- One sheet of a servo motor's stator core: 300 sheets make a core 150 mm long, so 600,000 a year.
- Outside: an aluminium housing bored 164.70 H7 must grip the core by shrinking alone, against 102 N·m and with the housing at 126 °C.
- Inside: an 8-pole magnet rotor 116.4 mm across, with a running gap of 0.8 mm.
- Winding: 36 slots, each with 72 wires 0.83 mm over the enamel, in a 0.25 mm liner with a separator and wedge. The wires are laid by hand from the bore, a few at a time.
- The field alternates at 133 Hz in normal work and 300 Hz at top speed.
- Sheets must be insulated from each other and hold together as a core before winding.

At 600,000 a year a progressive die pays, and 0.5 mm M400-50A strip keeps eddy losses moderate at 133 Hz. The strip comes with bonding varnish, which insulates the sheets and bakes them into one core.

The outside is 165, ground on the stack, for up to 0.30 of interference. The rim has no notches, so the housing grips all round. The bore is 118 for the 0.8 gap.

Teeth have parallel sides 5.2 wide, so their flux density stays even and the slot widens outward. From radius 61 to 74 the slot has about 85 mm², and the wires, each counted as a square, fill about 71% of what the liner, separator and wedge leave. The yoke behind it is 8.5. The mouth is 3 wide: three wires pass side by side, and the tooth tips still hold the wedge. Corners of radius 1 at the slot's bottom let a folded liner lie close.

The model, in CadQuery:

```python
"""Stator lamination."""

from math import cos, radians, tan
import cadquery as cq

SHEET = 0.5
STATOR_D, STATOR_BORE = 165, 118
SLOTS, TOOTH_W = 36, 5.2
SLOT_PITCH = 360 / SLOTS
SLOT_MOUTH, SLOT_LIP, SLOT_TOP, SLOT_BOTTOM, SLOT_R = 3, 60.2, 61, 74, 1
SLOT_TURNS = [(i + 0.5) * SLOT_PITCH for i in range(SLOTS)]


def slot_half_width(x):
    """Teeth have parallel sides, so a slot widens outward."""
    return x * tan(radians(SLOT_PITCH / 2)) - TOOTH_W / 2 / cos(radians(SLOT_PITCH / 2))


def slot_points():
    upper = [
        (STATOR_BORE / 2 - 1, SLOT_MOUTH / 2),
        (SLOT_LIP, SLOT_MOUTH / 2),
        (SLOT_TOP, slot_half_width(SLOT_TOP)),
        (SLOT_BOTTOM, slot_half_width(SLOT_BOTTOM)),
    ]
    return [(x, -y) for x, y in upper] + upper[::-1]


slot = (
    cq.Workplane("XY")
    .polyline(slot_points())
    .close()
    .extrude(SHEET)
    .edges("|Z and >X")
    .fillet(SLOT_R)
)
slots = (
    cq.Workplane("XY")
    .polarArray(0, SLOT_TURNS[0], 360, SLOTS)
    .eachpoint(lambda loc: slot.val().moved(loc))
)

sheet = (
    cq.Workplane("XY")
    .circle(STATOR_D / 2)
    .circle(STATOR_BORE / 2)
    .extrude(SHEET)
    .cut(slots)
)

result = sheet
```
